- Carries the drive of a thin servo, between cover and cup. Datum: middle of the case's bottom face, z up, x toward the lead.
- Case outline 30 x 10, corners R1; seams at z 18.5 and 28. M1.6 screws pass at x ±13.6, y ±3.6.
- Motor, x -8.3: can 10 x 8, front face z 21.2, boss 4 x 1.2.
- Fixed gear pins: 1 x 9.8 at x -3.05, up to z 31.5; 1.5 x 13.8 at x 2.5, up to z 34.6. Lowest gears start at z 23.2 and 24.2; wheels 8.46 and 8.76 across.
- Output, x 8.5: bearing 7 x 2.5 from z 21.6, loaded with 110 N; gear 8.88 across from z 29.25; 8.4 mm potentiometer below z 21.1, its square back 4.4 from the axis toward the motor.
- Cover room: round ends R4.55 at x -8.3 and 8.5. Pins enter the cover by 2.2 mm at most, with 0.005 mm of play.
- Cup recess: 5.6 x 9, 1.3 deep, at x 0.4.
- Board tab 5 x 1 at x 0.4, y 2.8, up to z 21.
- Grommet opening, 2.5 wide and 2.8 deep, reaches z 18.8 at the lead end.
- -15 to 70 °C; 3,000 a year.

Four gear axes have to stay true to each other, so one piece holds them all and their seats are cut from above in one clamping. I mill it from 6061, which takes pressed bearings and pins and carries the motor's heat away.

The deck has two levels, z 23.2 and 24.2, one for each pin's lowest gear. Round the upper wheels the pocket widens to R4.55 and leaves 0.45 mm of wall. Round the first wheel it is R4.4, which keeps 0.4 mm of metal beside the thicker pin, below the lead-in of its seat.

Pin and bearing seats are reamed 0.012 mm tight. From below, the motor's boss centres in a 4.02 mm hole, while its pocket leaves 0.12 mm all round for glue. The potentiometer gets the same gap, since the shaft centres it.

Two half-round lips bring the cover to within 0.03 mm of its place. The one at the motor end is 3.2 mm tall, so it guides the cover before the pins enter. The pins then locate it, with 0.005 mm of play in its seats. A 1.2 mm spigot locates the cup.

CAD program (build123d, mm):

```python
"""Middle section."""

from math import copysign, radians, tan
from build123d import *

CASE_L, CASE_W, CASE_H, CASE_R = 30, 10, 35.7, 1
LOWER_SEAM, UPPER_SEAM = 18.5, 28
LEAD_IN, FLARE_ANGLE = 0.3, 30  # ends and bearing seats are chamfered; pockets and pin seats are flared
FLARE = LEAD_IN * tan(radians(FLARE_ANGLE))
SHAFT_X = 8.5
SCREW_X, SCREW_Y = 13.6, 3.6
SCREWS = [(i * SCREW_X, j * SCREW_Y) for i in (1, -1) for j in (1, -1)]
SCREW_HOLE = 1.7
STAGES = {
    1: (0.3, 8, 27, 0.8, 0.018),
    2: (0.3, 9, 28, 0.8, 0.015),
    3: (0.3, 9, 28, 1.3, 0.01),
    4: (0.3, 9, 28, 2.2, 0.01),
    5: (0.4, 9, 21, 3.4, 0.009),
}
MODULE, PINION_TEETH, WHEEL_TEETH, FACE, BACKLASH = ({n: row[k] for n, row in STAGES.items()} for k in range(5))
CENTRES = {n: MODULE[n] * (PINION_TEETH[n] + WHEEL_TEETH[n]) / 2 for n in STAGES}
PIN_B_X = SHAFT_X - CENTRES[5]
PIN_A_X = PIN_B_X - CENTRES[4]
MOTOR_X = PIN_A_X - CENTRES[1]
PIN_A_D, PIN_B_D = 1, 1.5  # the thin pin leaves the fourth pinion rim enough for the stall torque
PIN_PRESS = 0.012
PIN_A_Z = 21.7
PIN_B_Z = 20.8
REAM_STOCK, DRILL_POINT = 0.1, 118
DECK_LOW, DECK_HIGH = 23.2, 24.2
DECK_PIN_SEATS = [(PIN_A_X, PIN_A_D - PIN_PRESS, DECK_LOW, PIN_A_Z), (PIN_B_X, PIN_B_D - PIN_PRESS, DECK_HIGH, PIN_B_Z)]
WHEEL_ROOM, FIRST_WHEEL_ROOM = 4.55, 4.4  # leave 0.45 of wall beside the wheels, and 0.4 beside the long pin
MIDDLE_ROOM = 3.9
PILOT_H, LIP_H, LIP_PLAY = 3.2, 0.8, 0.03  # the tall lip and the output shaft's spline guide the cover before it meets the pins
SPIGOT_X = 0.4
SPIGOT_L = 5.6
SPIGOT_W = 9
SPIGOT_R = 1.1
SPIGOT_H = 1.2
GLUE_GAP = 0.12  # all round motor and potentiometer: the one is centred by its boss alone, the other by the shaft
LOWER_BEARING = (2, 7, 2.5)
LOWER_BEARING_Z = 21.6
LEDGE_HOLE = 5.4
SEAT_PRESS = 0.012
RUN_OUT_L, RUN_OUT = 0.6, 0.1  # a groove at the foot of the bearing's seat, into which the reamer runs out
LOWER_SEAT = LOWER_BEARING[1] - SEAT_PRESS
MOTOR_D = 10
MOTOR_W = 8
MOTOR_EDGE_R = 1.5
MOTOR_Z = 21.2
BOSS_D = 4
BOSS_PLAY = 0.02
POT_D, POT_BACK, POT_H, POT_Z, POT_R = 8.4, 4.4, 2.1, 19, 1
POT_TOP = POT_Z + POT_H
SLOT_L, SLOT_W, SLOT_Y, SLOT_TOP = 6, 1.1, 2.8, 21
GROMMET_Z = 16.5
NOSE_H = 4.9
NOSE_W = 2.8
GROMMET_IN, SQUEEZE = 2.8, 0.15  # the notch squeezes each wall by 18 percent, and so grips the lead
NOTCH_H, NOTCH_W = NOSE_H - 2 * SQUEEZE, NOSE_W - 2 * SQUEEZE
BASE = (Align.CENTER, Align.CENTER, Align.MIN)


def level(z):
    return Plane.XY.offset(z)


def room(x0, x1, half_width, wheels=(), wheel_room=WHEEL_ROOM):
    """A round-ended pocket between two axes, widened round the wheels that turn in it."""
    with BuildSketch(mode=Mode.PRIVATE) as pocket:
        with Locations(((x0 + x1) / 2, 0)):
            SlotCenterToCenter(abs(x1 - x0), 2 * half_width)
        for x in wheels:
            with Locations((x, 0)):
                Circle(wheel_room)
    return pocket.sketch


def flatted(x0, x1, end_r, half_width, corner_r):
    """Two round ends about x0 and x1, cut flat on both sides."""
    with BuildSketch(mode=Mode.PRIVATE) as shape:
        with Locations(((x0 + x1) / 2, 0)):
            if x1 > x0:
                SlotCenterToCenter(x1 - x0, 2 * end_r)
            else:
                Circle(end_r)
            Rectangle(2 * CASE_L, 2 * half_width, mode=Mode.INTERSECT)
        fillet([v for v in shape.vertices() if abs(v.Y) > half_width / 2], corner_r)
    return shape.sketch


def motor_outline(gap):
    return flatted(0, 0, MOTOR_D / 2 + gap, MOTOR_W / 2 + gap, MOTOR_EDGE_R + gap)


def pot_outline(gap):
    """Round toward the lead, square at the terminals, so that it can't turn in its pocket."""
    with BuildSketch(mode=Mode.PRIVATE) as shape:
        Circle(POT_D / 2 + gap)
        Rectangle(POT_BACK + gap, POT_D + 2 * gap, align=(Align.MAX, Align.CENTER))
        fillet(shape.vertices().group_by(Axis.X)[0], POT_R + gap)
    return shape.sketch


def round_at(x, d):
    with BuildSketch(mode=Mode.PRIVATE) as shape:
        with Locations((x, 0)):
            Circle(d / 2)
    return shape.sketch


def lips():
    """Outline and height of the two half rounds that enter the ends of the cover's gear room."""
    with BuildSketch(mode=Mode.PRIVATE) as shape:
        add(room(MOTOR_X, SHAFT_X, WHEEL_ROOM - LIP_PLAY))
        with Locations(((MOTOR_X + SHAFT_X) / 2, 0)):
            Rectangle(SHAFT_X - MOTOR_X, CASE_W, mode=Mode.SUBTRACT)
    return list(zip(shape.faces().sort_by(Axis.X), (PILOT_H, LIP_H)))


def deck_pockets():
    return [(room(MOTOR_X, SHAFT_X, MIDDLE_ROOM, (PIN_A_X, PIN_B_X)), DECK_HIGH),
            (room(MOTOR_X, PIN_A_X, MIDDLE_ROOM, (PIN_A_X,), FIRST_WHEEL_ROOM), DECK_LOW)]


def spigot(inset):
    with BuildSketch(mode=Mode.PRIVATE) as shape:
        with Locations((SPIGOT_X, 0)):
            RectangleRounded(SPIGOT_L - 2 * inset, SPIGOT_W - 2 * inset, SPIGOT_R)
    return shape.sketch


def under_pockets():
    """Outline, mouth and roof of the pockets for the motor and the potentiometer, and of the slot for the board's tab."""
    with BuildSketch(mode=Mode.PRIVATE) as slot:
        with Locations((SPIGOT_X, SLOT_Y)):
            SlotOverall(SLOT_L, SLOT_W)
    return [(Pos(MOTOR_X, 0) * motor_outline(GLUE_GAP), LOWER_SEAM, MOTOR_Z), (Pos(SHAFT_X, 0) * pot_outline(GLUE_GAP), LOWER_SEAM, POT_TOP),
            (slot.sketch, LOWER_SEAM - SPIGOT_H, SLOT_TOP)]


def flare(outline, mouth, way):
    """The lead-in of a pocket that runs from its mouth along Z times way."""
    with BuildPart(mode=Mode.PRIVATE) as funnel:
        with BuildSketch(level(mouth)):
            add(outline)
            offset(amount=FLARE)
        extrude(amount=2 * LEAD_IN, dir=(0, 0, way), taper=FLARE_ANGLE)
    return funnel.part


def turned(profile, x=0):
    """A body about an upright axis at x, from (radius, z) that begin and end on the axis."""
    with BuildPart(mode=Mode.PRIVATE) as body:
        with BuildSketch(Plane.XZ):
            Polygon(*profile, align=None)
        revolve(axis=Axis.Z)
    return Pos(x, 0) * body.part


def bearing_seat(d, mouth, floor):
    way, r = copysign(1, floor - mouth), d / 2
    groove = floor - way * RUN_OUT_L
    return turned([(0, mouth), (r + LEAD_IN, mouth), (r, mouth + way * LEAD_IN), (r, groove), (r + RUN_OUT, groove), (r + RUN_OUT, floor), (0, floor)], SHAFT_X)


def pilot(d):
    """Diameter of the drill before a small reamer, and the length of its point."""
    drill = round(d - REAM_STOCK, 1)
    return drill, drill / 2 / tan(radians(DRILL_POINT / 2))


def pin_seat(x, d, mouth, floor):
    way, (drill, point) = copysign(1, floor - mouth), pilot(d)
    return turned([(0, mouth), (d / 2 + FLARE, mouth), (d / 2, mouth + way * LEAD_IN), (d / 2, floor), (drill / 2, floor), (0, floor + way * point)], x)


with BuildPart() as middle:
    with BuildSketch(level(LOWER_SEAM)):
        RectangleRounded(CASE_L, CASE_W, CASE_R)
    extrude(amount=UPPER_SEAM - LOWER_SEAM)
    for outline, height in lips():
        with BuildSketch(level(UPPER_SEAM)):
            add(outline)
        extrude(amount=height)
        chamfer(middle.edges(Select.LAST).group_by(Axis.Z)[-1], LEAD_IN)
    with BuildSketch(level(LOWER_SEAM)):
        add(spigot(LIP_PLAY))
    extrude(amount=-SPIGOT_H)
    chamfer(middle.edges().group_by(Axis.Z)[0], LEAD_IN)
    for outline, floor in deck_pockets():
        with BuildSketch(level(floor)):
            add(outline)
        extrude(amount=CASE_H - floor, mode=Mode.SUBTRACT)
    for outline, mouth, roof in under_pockets():
        with BuildSketch(level(roof)):
            add(outline)
        extrude(amount=-roof, mode=Mode.SUBTRACT)
        add(flare(outline, mouth, 1), mode=Mode.SUBTRACT)
    add(bearing_seat(LOWER_SEAT, DECK_HIGH, LOWER_BEARING_Z), mode=Mode.SUBTRACT)
    for seat in DECK_PIN_SEATS:
        add(pin_seat(*seat), mode=Mode.SUBTRACT)
    for places, d in (([(SHAFT_X, 0)], LEDGE_HOLE), ([(MOTOR_X, 0)], BOSS_D + BOSS_PLAY), (SCREWS, SCREW_HOLE)):
        with Locations(*places):
            Cylinder(d / 2, CASE_H, align=BASE, mode=Mode.SUBTRACT)
    add(flare(round_at(MOTOR_X, BOSS_D + BOSS_PLAY), MOTOR_Z, 1), mode=Mode.SUBTRACT)
    with Locations((CASE_L / 2, 0, GROMMET_Z)):
        Box(2 * GROMMET_IN, NOTCH_W, NOTCH_H, mode=Mode.SUBTRACT)

result = middle.part
```
